- Job: link an adjusting screw to the sliding blade support of a hand plane, so that turning the screw moves the support both ways.
- Datum: the screw's axis, where it passes square through the plane of the support's flat back face.
- The screw has a groove 1.8 mm wide with a 6 mm neck, between a 9.5 mm collar and an 11.5 mm head.
- The support's back face begins 5.8 mm above the axis; below that there is nothing behind the part. A 7/32-24 screw (5.56 mm) with a 10.5 mm head enters the face 13 mm above the axis.
- The support is lowered onto the body from above, with this part already on it, and must engage the groove as it comes down.
- Over its travel the support shifts 0.33 mm across the screw's axis.
- A hard turn of the screw pulls or pushes with about 400 N.
- 8,000 a year.

Coming down from above onto a groove calls for a fork that is open at the bottom. Its gap is 6.4 mm on the 6 mm neck, and it is deep enough to ride the 0.33 mm shift. The legs reach 4 mm past the axis.

Thickness is squeezed from both sides. The groove allows 1.8 mm, and I take 1.5 mm, so the screw has 0.3 mm of lost motion. When the screw pulls, the strip bends at the edge of the fixing screw's head, 7.75 mm from the axis: 400 x 7.75 / (12 x 1.5² / 6) = 690 MPa across its 12 mm width. Mild steel would fold, so I blank the clip from spring strip bought hardened and tempered to 1400 MPa.

It stays flat, with no bends to crack. A 5.8 mm hole takes the screw, and the corners are rounded.

The model, in OpenSCAD:

```openscad
// Clip, drawn lying flat: the origin is the brief's datum, +X runs up the support's back face and +Z points away from it.

$fn = 96;

clip_t = 1.5;
clip_w = 12;
clip_rise = 13;
clip_ends = [-4, 18.5];
clip_gap = 6.4;
clip_hole = 5.8;

eps = 0.01;

// Strip from x0 to x1, centred on the X axis, with its two corners at x1 rounded
module strip(x0, x1, w, r) {
    hull() {
        translate([x0, -w / 2])
            square([x1 - r - x0, w]);
        for (y = [-1, 1])
            translate([x1 - r, y * (w / 2 - r)])
                circle(r);
    }
}

module gap() {
    strip(clip_ends[0] - eps, clip_gap / 2 + 0.3, clip_gap, 3);
}

module clip() {
    linear_extrude(clip_t)
        difference() {
            // Round the tips of the prongs
            offset(r = 0.8)
                offset(delta = -0.8)
                    difference() {
                        strip(clip_ends[0], clip_ends[1], clip_w, 5);
                        gap();
                    }
            translate([clip_rise, 0])
                circle(d = clip_hole);
        }
}

clip();
```
